Back half of a toy robot's torso. Datum: x from the centre, y rearward from the seam, z from the floor.
- Front half: 131 mm wide, top at z 194; its tongue is 1.2 high, 1.15 to 2.1 inside the edge.
- Frame: rear face y 3.5, screw holes at (±21.5, 174) and (±52, 122). Front-half bosses end at y -10.3, at (±44.5, 174).
- Arm pivots on x, z 160: 15 mm journal at the side wall, 24 mm cup at x 51. A lug of 14 mm radius (x 53 to 61.5) needs stops straight above and below the axis, at the seam. A topple may put 4 N·m on the upper one.
- Belt inside: 122 wide, 29.8 deep, its upper edge sloping from z 135 in the middle to 106 at the sides. Neck trough in the top: 114 x 54.
- Speaker: 28 mm at (0, 152), lugs ±17.5. Rocker switch: 19 x 12.7 at (-38, 146), standing 5.1 proud of its panel.
- The robot lies on this back. 20,000 a year.

The stops decide this shell. 4 N·m at 13.2 mm is about 300 N, and it pushes the back away from the front.

Two ribs beside each pivot end at the seam as stops. They are 1.8 mm thick at the root and 1.3 at the seam, where the lug bears with about 29 MPa. A web ties each upper rib to a screw well at (±44.5, 174), whose sleeve reaches the front half's boss. A rib 15 mm high joins the upper wells.

The same ribs carry a bulkhead with half of a 24.4 mm bearing. The side wall holds half of a 15.4 mm one.

It is moulded in PC-ABS for toughness, with 2.2 mm walls and 1° of draft. Everything draws along y, so the tool needs no slide. Screw heads sit deep in 5.6 mm wells.

The switch lies in a hollow 5.5 mm deep, so its rocker stays 0.4 mm inside the back. Five slots let the speaker's sound out.

The part in CadQuery (millimetres):

```python
"""Torso rear. With the speaker's slots and the switch's opening"""

import math
import cadquery as cq

WALL, INSIDE_R = 2.2, 0.8
DRAFT, RIB_DRAFT, BORE_DRAFT = 1, 0.5, 0.6
PLAY = 0.2
LIP = 1.2  # height of the stepped joint between two shells
LEAD_IN = 0.3
CLEAR = 2.9
BOSS_D = 5.6
SMALL_PILOT = 1.8
SMALL_BOSS_D = 5
WELL_D, WELL_OD, WELL_FLOOR = 5.6, 8.6, 2
TORSO_W, TORSO_DEPTH = 65.5, 32
TORSO = [(0, 138, 44), (TORSO_W, 82, 6.5), (TORSO_W, 199.3, 26), (0, 187.2, 180)]
TORSO_TOP = 200
RECESS = [(0, -28.5, 150), (57, -20.5, 22), (57, 20.5, 22), (0, 28.5, 150)]  # the opening round the neck, as (x, y, radius)
BELT_W = 61
BELT_DEPTH = TORSO_DEPTH - WALL
PLATE_REAR = 3.5
PILLAR_END = -11.5
PILLAR_SEAT = 1.2
TORSO_SCREWS = [(21.5, 174), (52, 122)]
SWITCH_AT, SWITCH_BODY, SWITCH_Y = (-38, 146), (19, 12.7), TORSO_DEPTH - 5.5  # sunk, so that the shell takes a fall
SPEAKER_Z = 152
SPEAKER_LUG = 17.5
SPEAKER_Y = 23.8
SHOULDER_Z = 160
ARM_IN = 71.5
PIVOT_D = 15
PIVOT_FLANGE = (19.5, 61.5, 62.9)
LUG_X = 53.2
HOUSING_X, HOUSING_T, HOUSING_RIBS = 50.4, 1.8, 13.2  # the ribs lie so far from the pivot's axis
SHOULDER_SCREWS = [(44.5, TORSO_SCREWS[0][1])]  # they keep the seam shut when an arm is driven against its stop
TIE_RIB = 15  # height of the rib between the upper screws
CUP_R = 12
LINER_Z = (179.5, 181.5)


def pair(points):
    """The points and their mirror images about the centre line."""
    return [(side * x, z) for x, z in points for side in (1, -1)]


def lean(length, draft):
    return abs(length) * math.tan(math.radians(draft))


def polygon(workplane, corners):
    """A closed outline through corners of (u, v, radius)."""
    ends = []
    for k, (u, v, r) in enumerate(corners):
        at = cq.Vector(u, v)
        a = (cq.Vector(*corners[k - 1][:2]) - at).normalized()
        b = (cq.Vector(*corners[(k + 1) % len(corners)][:2]) - at).normalized()
        half = a.getAngle(b) / 2
        middle = at + (a + b).normalized() * (r / math.sin(half) - r)
        ends.append((at + a * (r / math.tan(half)), middle, at + b * (r / math.tan(half)), r))
    wire = workplane.moveTo(ends[-1][2].x, ends[-1][2].y)
    for first, middle, last, r in ends:
        wire = wire.lineTo(first.x, first.y)
        if r:
            wire = wire.threePointArc((middle.x, middle.y), (last.x, last.y))
    return wire.close()


def symmetric(half):
    return half + [(-x, v, r) for x, v, r in reversed(half) if x]


def oblong(u0, u1, v0, v1, r=0):
    return [(u0, v0, r), (u1, v0, r), (u1, v1, r), (u0, v1, r)]


def inset(corners, amount):
    """Moves the sides of a counterclockwise outline inward."""
    moved = []
    for k, (u, v, r) in enumerate(corners):
        u0, v0, _ = corners[k - 1]
        u1, v1, _ = corners[(k + 1) % len(corners)]
        a = cq.Vector(u - u0, v - v0).normalized()
        b = cq.Vector(u1 - u, v1 - v).normalized()
        step = amount / (1 + a.dot(b))
        turn = math.copysign(1, a.cross(b).z)
        moved.append((u - (a.y + b.y) * step, v + (a.x + b.x) * step, r - turn * amount if r else 0))
    return moved


def across(y):
    """The workplane of (x, z) at y."""
    return cq.Workplane("XZ", origin=(0, y, 0))


def pad(corners, start, end, draft=0):
    """Extrudes an outline along y; with draft it narrows from start to end."""
    first = polygon(across(start), corners)
    if not draft:
        return first.extrude(start - end)
    last = polygon(across(end), inset(corners, lean(end - start, draft)))
    return cq.Workplane(obj=cq.Solid.makeLoft([first.val(), last.val()], True))


def turned(profile, points):
    """Revolves a profile of (radius, y) about the y axis, once at each point."""
    one = cq.Workplane("XY").polyline(profile).close().revolve(360, (0, 0, 0), (0, 1, 0))
    return one.newObject([one.val().translate(cq.Vector(x, 0, z)) for x, z in points])


def peg(d, points, start, end, draft=0):
    """Round bosses of diameter d at their start; a negative draft widens them toward the end."""
    return turned([(0, start), (d / 2, start), (d / 2 - lean(end - start, draft), end), (0, end)], points)


def pilot(d, points, mouth, end):
    """Cored holes for thread-forming screws, with a lead-in at their mouth and a taper."""
    r = (d + 0.1) / 2
    return turned([(0, mouth), (r + LEAD_IN, mouth), (r, mouth + LEAD_IN), (r - lean(end - mouth, BORE_DRAFT), end), (0, end)],
                  points)


def shoulder_housings():
    """Half a bulkhead round each pivot's cup, tied to the side wall by two ribs; the ribs end at the seam as the arm's stops"""
    rib, reach = HOUSING_T, HOUSING_RIBS

    def block(by, draft):
        return pad(oblong(HOUSING_X + rib / 2 - by, TORSO_W + 4 - by, SHOULDER_Z - reach - by, SHOULDER_Z + reach + by),
                   BELT_DEPTH, 0, draft)

    return (
        block(rib / 2, RIB_DRAFT)
        .cut(block(-rib / 2, -RIB_DRAFT))
        .intersect(pad(inset(symmetric(TORSO), WALL - 0.3), 0, BELT_DEPTH, DRAFT))
        .cut(cq.Workplane("YZ", origin=(HOUSING_X - 1, 0, SHOULDER_Z)).circle(CUP_R + PLAY).extrude(LUG_X - HOUSING_X + 1))
        .cut(pad(oblong(PIVOT_FLANGE[1] + PLAY, TORSO_W, 0, TORSO_TOP), 0, LIP + 0.1))
        .mirror("YZ", union=True)
    )


def torso_shell():
    outline = symmetric(TORSO)
    shell = pad(outline, 0, TORSO_DEPTH, DRAFT).faces(">Y").edges().fillet(0.6)
    # The hollow has a radius at the foot of its walls
    room = pad(inset(outline, WALL), 0, BELT_DEPTH, DRAFT).faces(">Y").edges().fillet(INSIDE_R)
    shell = shell.cut(room)
    # The stepped joint: a rebate for the front shell's tongue
    shell = shell.cut(pad(inset(outline, WALL / 2 - 0.05), 0, LIP + 0.1))
    shell = shell.union(shoulder_housings())
    # A rib ties the upper screws together
    rib_x, rib_z = SHOULDER_SCREWS[0][0], TORSO_SCREWS[0][1]
    shell = shell.union(pad(oblong(-rib_x, rib_x, rib_z - 0.7, rib_z + 0.7), BELT_DEPTH, BELT_DEPTH - TIE_RIB, RIB_DRAFT))
    belt_room = pad(oblong(-BELT_W - PLAY, BELT_W + PLAY, 80, 137), -2, BELT_DEPTH, DRAFT)
    recess_z = LINER_Z[0] - 2
    recess = polygon(cq.Workplane("XY", origin=(0, 0, recess_z)), symmetric(RECESS)).extrude(TORSO_TOP - recess_z)
    pivots = cq.Workplane("YZ", origin=(0, 0, SHOULDER_Z)).circle((PIVOT_D + 0.4) / 2).extrude(ARM_IN, both=True)
    return shell.cut(belt_room).cut(recess).cut(pivots)


def switch_hollow(by=0.0):
    """The hollow in which the switch lies"""
    (x, z), w, h = SWITCH_AT, SWITCH_BODY[0] / 2 + 2.5 + by, SWITCH_BODY[1] / 2 + 2.5 + by
    return oblong(x - w, x + w, z - h, z + h, 1.5 + by)


lugs, boss_tip, stop_z = pair([(SPEAKER_LUG, SPEAKER_Z)]), PILLAR_END + PILLAR_SEAT, SHOULDER_Z + HOUSING_RIBS
shell = torso_shell()

# The upper stops' ribs run on to the wells of the shoulder screws
web = pad(oblong(SHOULDER_SCREWS[0][0], HOUSING_X + HOUSING_T / 2, stop_z - HOUSING_T / 2, stop_z + HOUSING_T / 2),
          BELT_DEPTH, PLATE_REAR, RIB_DRAFT)
shell = shell.union(web).union(web.mirror("YZ"))

# Deep screw wells
screws = pair(TORSO_SCREWS + SHOULDER_SCREWS)
shell = (
    shell.union(peg(WELL_OD, screws, PLATE_REAR, TORSO_DEPTH - WALL / 2, -RIB_DRAFT))
    .cut(peg(WELL_D, screws, PLATE_REAR + WELL_FLOOR, TORSO_DEPTH + 1, -RIB_DRAFT))
    .cut(peg(CLEAR, screws, PLATE_REAR, PLATE_REAR + WELL_FLOOR))
)

# At the shoulders, sleeves reach from the wells to the front shell's bosses
shell = (
    shell.union(peg(BOSS_D, pair(SHOULDER_SCREWS), boss_tip, PLATE_REAR, -RIB_DRAFT))
    .cut(peg(CLEAR, pair(SHOULDER_SCREWS), PLATE_REAR, boss_tip, -BORE_DRAFT))
)

shell = (
    shell.union(peg(SMALL_BOSS_D, lugs, SPEAKER_Y + 1, BELT_DEPTH, -RIB_DRAFT))
    .cut(pilot(SMALL_PILOT, lugs, SPEAKER_Y + 1, TORSO_DEPTH - 1.1))
    .union(pad(switch_hollow(1.8), SWITCH_Y - WALL, BELT_DEPTH, -2 * DRAFT))
    .cut(pad(switch_hollow(), SWITCH_Y, TORSO_DEPTH + 1, -2 * DRAFT))
)

openings = across(SWITCH_Y - WALL)
for row, length in ((-8, 14), (-4, 20), (0, 22), (4, 20), (8, 14)):
    openings = openings.moveTo(0, SPEAKER_Z + row).slot2D(length, 1.8)
openings = openings.moveTo(*SWITCH_AT).rect(SWITCH_BODY[0] + PLAY, SWITCH_BODY[1] + PLAY)
shell = shell.cut(openings.extrude(SWITCH_Y - WALL - TORSO_DEPTH))

result = shell
```
